Pneumatic valves sit on top of a gripper beam, above the cylinders they feed. Each needs a small support. Two kinds of valve share the same body, and one support must suit both, on the left and on the right.

- The support fixes to the top edge of an upright steel plate, 12 mm thick, which can be drilled and tapped. Datum: this plate's face towards the beam's middle, and the beam's centre line.
- The valve's body is 87 mm long, 35 mm wide and 22 mm high. Its centre lies 100 mm from the datum face and 30 mm in front of the centre line.
- It is held by two M4 screws from above, 22 mm apart and 13 mm in front of its own centre.
- Below the support, the space must stay free for cylinders and hoses.
- Valve and fittings weigh about 0.5 kg.
- 40 a year.

Nothing may stand below the valve, so the support is a flat plate that reaches out from the upright's top edge. Half a kilogram at 100 mm is only 0.5 N m, about 1.2 MPa in a plate 100 mm wide. Strength does not set the thickness; the valve's screws do. At 5 mm, S235 gives M4 seven turns of thread, so no nuts are needed in the space below.

The plate is 189 mm long and reaches 175 mm past the upright, well beyond the valve's body. Two M5 screws, 50 mm apart, hold it to the upright's edge.

It has no folds and no countersinks, so it can be turned over for the other side, and one laser-cut part covers both. It is tapped and blackened.

CAD program (build123d, mm):

```python
"""Valve ledge, as it lies on the right: x from the beam's middle, with the upright's datum face at x = 500; y from the centre line, the front toward -y; z up from the underside."""

from build123d import *

DOWN = (0, 0, -1)
HANGING = (Align.CENTER, Align.CENTER, Align.MAX)


def both(half, middle=0):
    return middle - half, middle + half


def grid(xs, ys, zs):
    """Every point with one of these x, y and z; each is a number or a tuple."""
    xs, ys, zs = (v if isinstance(v, tuple) else (v,) for v in (xs, ys, zs))
    return [(x, y, z) for x in xs for y in ys for z in zs]


def shifted(points, way, by=1):
    return [tuple(Vector(p) + Vector(way) * by) for p in points]


CLEAR = {4: 4.5, 5: 5.5, 6: 6.6, 8: 9, 10: 11, 12: 13.5, 16: 17.5, 20: 22}
BULKHEAD_X = 500
BULKHEAD_T = 12
VALVE_AT = (400, -30)
VALVE_HOLES = grid(both(11), -13, 0)
LEDGE_X, LEDGE_Y, LEDGE_T, LEDGE_HOLES = 325, (-60, 40), 5, grid(BULKHEAD_X + BULKHEAD_T / 2, both(25), 0)


def facing(points, normal):
    return [Plane(p, z_dir=normal).location for p in points]


def drilled(points, normal, d, depth):
    with Locations(*facing(points, normal)):
        Cylinder(d / 2, depth, align=HANGING, mode=Mode.SUBTRACT)


def prism(plane, corners, height, r=0, mode=Mode.ADD):
    with BuildSketch(plane, mode=Mode.PRIVATE) as outline:
        Polygon(*corners, align=None)
        if r:
            fillet(outline.vertices(), r)
    extrude(outline.sketch, amount=height, dir=plane.z_dir, mode=mode)


with BuildPart() as plate:
    prism(Plane.XY, [(LEDGE_X, LEDGE_Y[0]), (BULKHEAD_X + BULKHEAD_T + 2, LEDGE_Y[0]), (BULKHEAD_X + BULKHEAD_T + 2, LEDGE_Y[1]), (LEDGE_X, LEDGE_Y[1])], LEDGE_T, 3)
    drilled(LEDGE_HOLES, DOWN, CLEAR[5], LEDGE_T)
    drilled(shifted(VALVE_HOLES, (*VALVE_AT, 0)), DOWN, 4, LEDGE_T)

result = plate.part
```
